Six motor-driven pumps lie side by side at 58 mm pitch in a dry box. This housing holds the motor and one cylinder of each: 120 a year. z runs along the screw, y is up.

- Stator: 50 mm, z −21 to 1, inserted from the open end at 26. Leads leave on top through a 14 mm bush at z 8.5.
- Bearing: 40 × 12, from z −26 down, thrust 3.3 kN towards −z. The motor warms its seat.
- End piece at z 26: spigot 50 mm, 1.5 long, centred in the mouth of the stator's bore, four M4 at ±21.5.
- Bonnet at z −88.5: socket 52 mm, 1.5 deep, four M4 at ±21.5. The 46 mm bore starts at −90; its piston comes up to −43 in work and to −41.5 on its end stop. Pressure 3.2 MPa, held on the bonnet's side by a rolling diaphragm; its bead is clamped on the end at −90 and seals out to 50 mm.
- A 10 mm screw passes between.
- On top, M3 at x ±22, z −28. Underneath, M4 at (22, −60) and (−22, 0), and a leak outlet at z −46.

A 58 mm pitch and a 50 mm stator lead to 56 mm square bar: 3 mm over the stator, 2 mm between neighbours, and solid corners for the M4 threads. These are 14 mm deep, because 3.2 MPa on the 50 mm sealed circle pulls 6.3 kN, or 1.6 kN a screw.

The bar is 6061-T6, left bare in the dry box. Stator and bearing seats are bored from one end so that they run true; the cylinder is bored from the other. The bearing seat is 39.98 mm, to stay tight when the housing warms. Its ledge is 3.2 mm thick, and 3.3 kN shears it at 3,300 / (π × 40 × 3.2) = 8 MPa.

The cylinder ends at −41.2, 0.3 mm beyond the piston's end stop, with a 12 mm hole for the screw. A 6 mm slot runs from the open end to the bush hole, so the leads slide along it as the motor goes in. A 4 mm hole drains leaks.

The model, in build123d:

```python
"""Motor housing."""

import math
from collections import namedtuple
from build123d import *

PITCH = {2.5: 0.45, 3: 0.5, 4: 0.7, 5: 0.8, 6: 1, 8: 1.25}
PILOT_PLAY = 0.06  # on the diameter, taken off the spigot
LEAD_IN = 0.5
NO_ROOM = 200  # a cut that runs out of the piece
FOLD = 2
PORT_WALL = 5
LAND = 12
LUG_R = 3.2


class Ram(namedtuple("Ram", "bore stroke")):
    """The sizes of a cylinder that follow from its bore and its stroke from stop to stop; this part uses only the bore."""

    area = property(lambda c: math.pi * (c.bore - FOLD) ** 2 / 4)
    bonnet = property(lambda c: c.stroke / 2 + 3 + PORT_WALL)
    pin = property(lambda c: c.stroke + 7)
    piston = property(lambda c: c.pin + LAND / 2)
    barrel = property(lambda c: c.piston + c.stroke / 2 + 2)
    side = property(lambda c: c.bore / 2 + 3)
    half = property(lambda c: c.bore / 2 + 3.7)
    lug = property(lambda c: (round(c.side + math.sqrt((c.bore / 2 + 5) ** 2 - (c.half - LUG_R) ** 2), 1), c.half - LUG_R))


LARGE = Ram(46, 47)
TUBE_OD = 52
SOCKET = 1.5
TIE = 21.5
Bearing = namedtuple("Bearing", "bore outer width")
ABUT = 1.6
MASTER_SIDE, MASTER_END, MASTER_WALL, MASTER_JOINT = 56, 90, 41.2, 26
ROTOR_BEARING = Bearing(17, 40, 12)  # 7203 B
HOUSING_SEAT = ROTOR_BEARING.outer - 0.02  # stays tight when the motor warms its housing
STATOR_D = 50
STATOR_Z = -21
SCREW_D = 10
SHIM = 0.5
LEAD_Z = 8.5
BUSH_D = 14
LEAD_SLOT = 6
DRIVE_Z = -28
MOUNT_X = 22
MOUNT_Z = (-60, 0)
DRAIN_Z = 46
DRAIN_D = 4
FLIP = Rot(180, 0, 0)


def corners(x, y, z=0.0):
    return [Pos(i * x, j * y, z) for i in (1, -1) for j in (1, -1)]


def below(places):
    """The same places, for work from the other side."""
    return [place * FLIP for place in places]


def outline(*points, plane=Plane.XY):
    """A sketch through points; a third figure breaks that corner with a chamfer, or with a radius if it is negative."""
    with BuildSketch() as sketch:
        Polygon(*[p[:2] for p in points], align=None)
        for x, y, size in (p for p in points if len(p) > 2):
            corner = sketch.vertices().sort_by_distance((x, y, 0))[0]
            chamfer(corner, size) if size > 0 else fillet(corner, -size)
    return plane * sketch.sketch


def half_section(*points):
    """The half section of a turned piece, through points (radius, z)."""
    return outline(*points, plane=Plane.XZ)


def cut_holes(places, *profile):
    """Cuts a round hole of that profile (radius, depth) down from each place."""
    points = [(0, 0, -profile[0][1]), *[(r, 0, -depth) for r, depth in profile if r], (0, 0, -profile[-1][1])]
    with Locations(*places):
        add(Solid.revolve(Face(Wire.make_polygon(points)), 360, Axis.Z), mode=Mode.SUBTRACT)


def drilled(places, d, depth, blind=False):
    cut_holes(places, (d / 2, 0), (d / 2, depth), *[(0, depth + 0.3 * d)] * blind)


def tapped(places, size, depth):
    """Blind threads, drilled three pitches deeper."""
    core, end = size - PITCH[size], depth + 3 * PITCH[size]
    cut_holes(places, (size / 2, 0), (size / 2, depth), (core / 2, depth), (core / 2, end), (0, end + 0.18 * core))


def bored(places, d, depth):
    """A seat with a lead-in."""
    cut_holes(places, (d / 2 + LEAD_IN, 0), (d / 2, LEAD_IN), (d / 2, depth))


def master_square(z):
    with BuildSketch(Plane.XY.offset(z)) as sketch:
        RectangleRounded(MASTER_SIDE, MASTER_SIDE, 3)
    return sketch.sketch


def master_barrel(way):
    """The spigot, cylinder bore, drain and bearing seat at one end of a pump; -1 is this housing's end."""
    mouth, seat = Pos(0, 0, way * MASTER_END) * (FLIP if way < 0 else Pos()), Pos(0, 0, way * MASTER_JOINT) * (FLIP if way > 0 else Pos())
    revolve(mouth * half_section((0, -SOCKET), ((TUBE_OD - PILOT_PLAY) / 2, -SOCKET), ((TUBE_OD - PILOT_PLAY) / 2, 0, 0.3), (0, 0)), Axis.Z)
    bored([mouth], LARGE.bore, MASTER_END - MASTER_WALL)
    deep = ROTOR_BEARING.width + SHIM * (way > 0)
    bored([seat], ROTOR_BEARING.outer if way > 0 else HOUSING_SEAT, deep)
    drilled([seat], ROTOR_BEARING.outer - 2 * ABUT, deep + 0.5)
    drilled(master_top([(0, way * DRAIN_Z)], -1), DRAIN_D, (MASTER_SIDE - LARGE.bore) / 2 + 1)


def master_top(places, side=1):
    return [Plane((x, side * MASTER_SIDE / 2, z), (1, 0, 0), (0, side, 0)).location for x, z in places]


with BuildPart() as housing:
    extrude(master_square(SOCKET - MASTER_END), MASTER_END - SOCKET + MASTER_JOINT)
    bored([Pos(0, 0, MASTER_JOINT)], STATOR_D + 0.05, MASTER_JOINT - STATOR_Z)
    drilled([Pos(0, 0, STATOR_Z)], STATOR_D - 2, MASTER_JOINT + STATOR_Z)
    master_barrel(-1)
    drilled([Pos()], SCREW_D + 2, NO_ROOM)
    tapped(corners(TIE, TIE, MASTER_JOINT), 4, 14)
    tapped(below(corners(TIE, TIE, SOCKET - MASTER_END)), 4, 14)
    drilled(master_top([(0, LEAD_Z)]), BUSH_D, 5)
    with BuildSketch(*master_top([(0, MASTER_JOINT)])):  # the leads of motor, encoder and brake slide along it as these go in
        Rectangle(LEAD_SLOT, 2 * (MASTER_JOINT - LEAD_Z))
    extrude(amount=-5, mode=Mode.SUBTRACT)
    tapped(master_top([(side * MOUNT_X, DRIVE_Z) for side in (1, -1)]), 3, 6)
    tapped(master_top(zip((MOUNT_X, -MOUNT_X), MOUNT_Z), -1), 4, 8)

result = housing.part
```
